Oil has to get from a pump's filter to its cooler, at 2.2 litres a minute, up to 105 °C and 0.6 bar. Please design the line.

Datum is the stop inside the filter's fitting: x back towards the motor, y towards the tank, z up. The line leaves along −x. It ends at the stop in the cooler's fitting, at x −220, y −200, z 187, also heading −x. Both are cutting-ring fittings for 8 mm tube, and each nut covers 11 mm of straight tube.

The tank's wall stands at y 11. A hood closes the space at y −215, z 209 and x 1. Between the ends lies a motor bracket, 78 mm in diameter, along x at y −82, z 56; the pump body fills the middle of the space in front of x −76. 400 a year, fitted by hand.

The line has to climb over the bracket before it may turn forward beside the pump body. I run it 47 mm forward, 187 mm up along the tank, 200 mm across under the hood's roof, then 173 mm forward to the cooler. That is three right-angle bends, all at 16 mm radius, so one bending tool makes them.

The first leg is the tight one. A cutting-ring joint on 8 mm tube needs about 31 mm of straight tube, so that the nut can slide back off the ring and the ring bites on round tube. With 16 mm for the bend, that makes the leg 47 mm. A leg of 30 mm would keep 14 mm straight, which covers the nut's 11 but is 17 mm too short for the joint. The riser passes the tank's wall with 7 mm to spare, and stays 25 mm behind the pump body.

The tube is 8 x 1 mm precision steel, which the cutting rings bite into. Its 6 mm bore carries 2.2 litres a minute at 1.3 m/s. Hot oil of about 10 mPa s loses some 0.07 bar on the way. Cold oil of 100 mPa s would lose 0.7 bar at that flow, so less of it passes until the pump is warm. It is painted after bending, with its bore plugged and the ends that go into the fittings left bare.

The model, in OpenSCAD:

```openscad
// Feed line.

$fn = 96;

AXIS_Z = 135;
STAGE_X = 156;
TANK_X = -4;
TANK_Y = 183;
FOOT_H = 30;
GASKET_T = 1;
STAGE_L = 130;
BOSS_H = 23;
OIL_Z = 11;
TANK_L = 338;
SPIN_ON_AT = [-33, 49];
FEED_FACE = -94;
COOLER_AT = [-33, 118];
COOLER = [190, 52, 32];
COOLER_HEADER = 85;
UNION_STOP = 11;
FEED_D = 8;
FEED_X = 285;  // leaves 31 mm straight before the first bend, for the cutting ring and its nut
TUBE_WALL = 1;
TUBE_BEND = 2;
BANJO_H = 12;
TUBE_STOP = 14;
GUARD_X = STAGE_X - STAGE_L / 2 - BOSS_H;
eps = 0.01;

COOLER_IN = [
    GUARD_X + COOLER[2] + 1 + UNION_STOP,
    COOLER_AT[0] - COOLER_HEADER,
    AXIS_Z + COOLER_AT[1] + 13
];
SUMP = [
    TANK_X + TANK_L + GASKET_T + OIL_Z - TUBE_STOP,
    TANK_Y + FEED_FACE - 1 - BANJO_H / 2,
    FOOT_H + SPIN_ON_AT[1]
];
FEED_PATH = [
    SUMP,
    [FEED_X, SUMP[1], SUMP[2]],
    [FEED_X, SUMP[1], COOLER_IN[2]],
    [FEED_X, COOLER_IN[1], COOLER_IN[2]],
    COOLER_IN
];
corners = [for (p = FEED_PATH) p - FEED_PATH[0]];
d = FEED_D;
bend_r = TUBE_BEND * d;

function unit(v) = v / norm(v);

// Straight rod along the line from p to q, between distances start and end from p
module leg(p, q, dia, start, end) {
    v = q - p;
    translate(p)
        rotate([0, acos(v[2] / norm(v)), atan2(v[1], v[0])])
            translate([0, 0, start])
                cylinder(d = dia, h = end - start);
}

// Quarter turn at corner p, arriving along a and leaving along b
module bend(p, a, b, dia) {
    c = p + bend_r * (b - a);
    n = cross(a, b);
    multmatrix([
        [-b[0], a[0], n[0], c[0]],
        [-b[1], a[1], n[1], c[1]],
        [-b[2], a[2], n[2], c[2]],
        [0, 0, 0, 1]
    ])
        rotate_extrude(angle = 90)
            translate([bend_r, 0])
                circle(d = dia);
}

// Solid rod along the whole path, longer by over at both ends
module rod(dia, over = 0) {
    last = len(corners) - 1;
    for (i = [0 : last - 1])
        leg(corners[i], corners[i + 1], dia,
            i == 0 ? -over : bend_r - eps,
            norm(corners[i + 1] - corners[i]) + (i == last - 1 ? over : eps - bend_r));
    for (i = [1 : last - 1])
        bend(corners[i],
             unit(corners[i] - corners[i - 1]),
             unit(corners[i + 1] - corners[i]),
             dia);
}

module tube() {
    difference() {
        rod(d);
        rod(d - 2 * TUBE_WALL, over = 1);
    }
}

tube();
```
